In a robot's elbow, a servo's small pinion drives a larger gear. The pinion is held only at the servo's end; this part must carry its free end and keep the gears' distance. Positions are (across, up) from the elbow's axis.

- Pinion: axis at (0, 39). Its steel journal is 7.94 mm across and runs from 2 mm short of the mounting face to 3 mm beyond it.
- Mounting face: two plastic posts, from 19 to 30 mm on either side and 53 to 69 mm up. They have 3 mm dowel holes, 5 mm deep, at (±25, 65) and pilots for 3.5 mm tapping screws at (±24, 58).
- Room beyond the mounting face: 4 mm within 32 mm of the elbow's axis, 12 mm elsewhere.
- Load: 390 N on the journal at stall; slow, swinging motion without regular oiling.
- 10 a year.

With 4 mm of room, there is no place for a rolling bearing and its housing. The turning is slow, so the plate itself can be the bearing: 3 mm phosphor bronze, with an 8 mm reamed hole on the steel journal. At stall the pressure is 390 / (8 × 3) = 16 MPa, which greased bronze bears at this speed. Solid bronze holds no oil of its own, so the hole and the journal must be greased at assembly.

The outline is laser-cut as a shallow V. Two arms reach from the bore to the posts, and at least 4 mm of metal stays round the hole.

Screws in plastic posts can't hold a gear distance, so two 3 mm dowels locate the plate and the screws only clamp it. The dowel holes are 2.99 mm, for a press fit. They are reamed in one jig with the bearing hole, because their distance from it is what sets the mesh.

The model, in CadQuery:

```python
"""Pinion steady. The elbow's axis is at x = 0, y = -165, and the mounting face is z = 3."""

import cadquery as cq

PRESS = 0.01
MODULE = 1.5
BRACKET_T = 3
UPPER_ARM = 165
ELBOW_TEETH = 32
ELBOW_PINION_TEETH = 20
STEADY_BORE = 8
STEADY_DOWEL = (3, 8)
STEADY_OUTLINE = [(5, 31), (30, 57), (30, 69), (19, 69), (8, 52)]
STEADY_SCREWS, STEADY_DOWELS = [[(s * x, y - UPPER_ARM) for s in (-1, 1)] for x, y in ((24, 58), (25, 65))]
ELBOW_SERVO_AT = UPPER_ARM - MODULE * (ELBOW_TEETH + ELBOW_PINION_TEETH) / 2


def mirrored(half):
    """A whole outline from its right half."""
    return [*half, *[(-x, y) for x, y in reversed(half)]]


result = (
    cq.Workplane("XY", origin=(0, -UPPER_ARM, 0))
    .polyline(mirrored(STEADY_OUTLINE))
    .close()
    .extrude(BRACKET_T)
    .edges("|Z")
    .fillet(2)
    .faces(">Z")
    .workplane(origin=(0, 0, BRACKET_T))
    .pushPoints([(0, -ELBOW_SERVO_AT)])
    .hole(STEADY_BORE)
    .pushPoints(STEADY_DOWELS)
    .hole(STEADY_DOWEL[0] - PRESS)
    .pushPoints(STEADY_SCREWS)
    .hole(4)
)
```
